The vacuum valve of a plasma cleaner is opened by a solenoid on top, through a stem inside a bellows. This part closes the valve's body and carries the solenoid.

Datum: the body's top face, on the stem's axis.
- Body: 50 mm square, with M4 threads at x, y ±19.5.
- Bellows collar: flush with the body's top, 4 mm thick, bore 19 mm; to be centred and held down.
- Closing spring: 16 mm outside, 13 mm inside; its upper end at z -4 pushes up with at most 56 N.
- Stem: 7.8 mm, running in a bronze guide 14.05 mm across and 8 mm long.
- Solenoid: 63 mm across, 1.2 kg, 140 N; it seats at z 24 with an M20 x 1.5 nose 9 mm long, in line with the guide.
- The bellows' inside breathes to the room. The same opening admits a pin to the stem's 2.5 mm cross hole, along x at z 2.4.
- 150 a year.

Solenoid, guide and collar must share one axis, so a single piece locates all three. It is milled from square bar of aluminium 6061-T6: a 12 mm plate with a 30 mm round boss. The guide's seat and the solenoid's thread are cut in one set-up.

Underneath, a spigot of 18.85 mm, 4 mm long, centres the collar, and its end carries the spring. The plate around it holds the collar down.

The stem's hole is 9 mm, 0.6 mm clear all round, so that only the guide touches the stem. The guide is pressed into a 14 mm seat that starts at z 4.7. Below it a 2.5 mm breather runs out to one side at z 2.4, in line with the stem's cross hole; 1 mm of metal parts the two.

The solenoid overhangs the four cover screws. The boss lifts it 12 mm above the plate, which clears their 4 mm heads, and leaves 5 mm of metal round the thread.

The part in build123d (millimetres):

```python
"""Bonnet."""

from build123d import *

UP = (0, 0, 1)
DOWN = (0, 0, -1)
BACK = (0, 1, 0)
RIGHT = (1, 0, 0)
CUT = Mode.SUBTRACT
BOTH = (-1, 1)
LEAD_IN = 0.5  # chamfer on what is pressed in or piloted
CLEAR = {3: 3.4, 4: 4.5, 5: 5.5, 6: 6.6}
VALVE = 50
BELLOWS_BORE = 19
COLLAR_T = 4
PILOT_PLAY = 0.15
BONNET_T, BONNET_H, BONNET_SCREW, BOSS_D, STEM_HOLE, BREATHER_D, BREATHER_Z = 12, 24, 19.5, 30, 9, 2.5, 2.4
GUIDE_D = 14
GUIDE_Z = 4.7
LIFT_THREAD = 20
LIFT_PITCH = 1.5
LIFT_TAP = 10
LIFT_CORE = 13


def facing(point, way=UP, across=None):
    return Plane(origin=point, z_dir=way, x_dir=across or (BACK if way[0] else RIGHT))


def at(point, way=UP, across=None):
    """The place of a piece whose own z axis points along way."""
    return Location(facing(point, way, across))


def span(size, middle=0):
    return middle - size / 2, middle + size / 2


def corners(a, b=None):
    return [(i * a / 2, k * (b or a) / 2) for i in BOTH for k in BOTH]


def block(xs, ys, zs, mode=Mode.ADD):
    with Locations((min(xs), min(ys), min(zs))):
        Box(*(abs(b - a) for a, b in (xs, ys, zs)), align=Align.MIN, mode=mode)


def rods(d, starts, way, length, mode=Mode.ADD):
    with Locations(*[at(p, way) for p in starts]):
        Cylinder(d / 2, length, align=(Align.CENTER, Align.CENTER, Align.MIN), mode=mode)


def drill(d, starts, way, depth):
    rods(d, starts, way, depth, CUT)


with BuildPart() as bonnet:
    block(span(VALVE), span(VALVE), (0, BONNET_T))
    rods(BOSS_D, [(0, 0, 0)], UP, BONNET_H)
    rods(BELLOWS_BORE - PILOT_PLAY, [(0, 0, 0)], DOWN, COLLAR_T)  # centres it in the collar and seats the spring
    chamfer(bonnet.edges().sort_by(Axis.Z)[0], LEAD_IN)
    Hole(STEM_HOLE / 2)
    drill(BREATHER_D, [(0, 0, BREATHER_Z)], RIGHT, VALVE / 2)  # the bellows breathes and is leak tested here
    drill(GUIDE_D, [(0, 0, GUIDE_Z)], UP, BONNET_H)
    drill(LIFT_THREAD - LIFT_PITCH, [(0, 0, BONNET_H)], DOWN, LIFT_CORE)
    drill(LIFT_THREAD, [(0, 0, BONNET_H)], DOWN, LIFT_TAP)  # M20 x 1.5, for the solenoid
    drill(CLEAR[4], [(x, y, 0) for x, y in corners(2 * BONNET_SCREW)], UP, BONNET_T)

result = bonnet.part
```
